The iris of a cine lens is built and tried on the bench in this part, then fitted as a unit. Heights run forward from its rear seat, angles from the first blade pivot.

- Lens tube: 56.0 mm bore with a flat floor. Three M2 screws from behind, at radius 24.4 mm and 20, 140 and 260 degrees, reach 1.8 mm in.
- Nine blades: pivots 1.97 mm in diameter and 2.5 mm long, at radius 24.4 mm, every 40 degrees. With their rivet heads the blades stack 1.0 mm high, and they reach radius 26.2 mm when open. They must not catch as they open.
- Drive plate: 53.44 mm in diameter, 3.8 mm thick, rear face at 3.55 mm. It turns 65 degrees and is kept in by a 0.8 mm wire circlip.
- A 2.92 mm radial pin in the plate, centred at 5.45 mm, sweeps from 0 to 65 degrees.
- Light needs 28 mm.
- 2,000 a year.

A cup keeps blades, plate and clip together before they enter the lens. It is turned from 6061 aluminium, drilled, reamed and milled, then anodised black.

The 55.95 mm outside centres it in the tube. The floor is 2.5 mm thick, enough for the screws and for pivot holes reamed to 2.0 mm; 0.03 mm of play keeps the thin blades level. Above it, a chamber 1.05 mm deep and 52.8 mm wide holds the blade stack.

The plate turns in a 53.5 mm bore on the ledge at 3.55 mm. The clip's groove starts at 7.4 mm and is 0.9 mm wide, so the plate has 0.05 mm of end play with the clip at the rear of its groove and 0.15 mm with it at the front.

A gate through the wall, from about -5 to 70 degrees, lets the radial pin sweep. It also bares the clip's ends for removal. The 28.3 mm light opening widens to 32.5 mm at the floor, and this cone leads the blades' backs into the chamber.

CAD program (OpenSCAD, mm):

```openscad
// Iris base.

$fn = 96;

Z_BASE = 33.9;
Z_PLATE = 37.45;
SLIP = 0.05;
PLATE_SEAT = 53.5;
BASE_SEAT = 56;
SCREW = 2;
BASE_SCREWS = [20, 140, 260];
BLADES = 9;
IRIS_THROW = 65;
PIVOT_R = 24.4;
PIVOT_HOLE = 2;
// a cone in the floor's front face leads the blades' backs into their chamber
IRIS_BORE = 28.3;
LEAD_IN = [2.1, 1.5];
CHAMBER_D = 52.8;
BASE_T = 2.5;
BASE_L = 9.1;
PLATE_T = 3.8;
CLIP_WIRE = 0.8;
CLIP_GROOVE_D = 54.3;
TUBE_SLOT_OVER = 2;
GATE_W = 3;
GATE_DEPTH = 5.7;
eps = 0.01;

function polar(r, angle) = r * [cos(angle), sin(angle)];

LEDGE = Z_PLATE - Z_BASE;
CLIP_Z = LEDGE + PLATE_T + SLIP;
CLIP_TOP = CLIP_Z + CLIP_WIRE + 0.1;
BASE_R = (BASE_SEAT - SLIP) / 2;
BASE = [  // a cup, in which the iris is built and tried on the bench
    [IRIS_BORE / 2, 0],
    [BASE_R - 0.4, 0],
    [BASE_R, 0.4],
    [BASE_R, BASE_L],
    [PLATE_SEAT / 2, BASE_L],
    [PLATE_SEAT / 2, CLIP_TOP],
    [CLIP_GROOVE_D / 2, CLIP_TOP],
    [CLIP_GROOVE_D / 2, CLIP_Z],
    [PLATE_SEAT / 2, CLIP_Z],
    [PLATE_SEAT / 2, LEDGE],
    [CHAMBER_D / 2, LEDGE],
    [CHAMBER_D / 2, BASE_T],
    [IRIS_BORE / 2 + LEAD_IN[0], BASE_T],
    [IRIS_BORE / 2, BASE_T - LEAD_IN[1]],
];
GATE_R = (CHAMBER_D + BASE_SEAT) / 4;

// Points along an arc, without its last one, so that arcs can be chained.
function arc(centre, r, start, end, steps = 48) =
    [for (i = [0 : steps - 1]) centre + polar(r, start + (end - start) * i / steps)];

// A round-ended slot along an arc about the origin.
module arc_slot(r, start, end, width) {
    polygon(concat(
        arc([0, 0], r + width / 2, start, end),
        arc(polar(r, end), width / 2, end, end + 180),
        arc([0, 0], r - width / 2, end, start),
        arc(polar(r, start), width / 2, start + 180, start + 360)
    ));
}

module pivots() {
    for (i = [0 : BLADES - 1])
        translate(polar(PIVOT_R, i * 360 / BLADES))
            cylinder(d = PIVOT_HOLE, h = 6, center = true);
}

module screws() {
    for (a = BASE_SCREWS)
        translate(polar(PIVOT_R, a))
            cylinder(d = SCREW, h = 6, center = true);
}

// a gate for the driver pin, which also bares the circlip's ends
module gate() {
    translate([0, 0, BASE_L - GATE_DEPTH])
        linear_extrude(GATE_DEPTH + eps)
            arc_slot(GATE_R, -TUBE_SLOT_OVER, IRIS_THROW + TUBE_SLOT_OVER, GATE_W);
}

difference() {
    rotate_extrude($fn = 180) polygon(BASE);
    pivots();
    screws();
    gate();
}
```
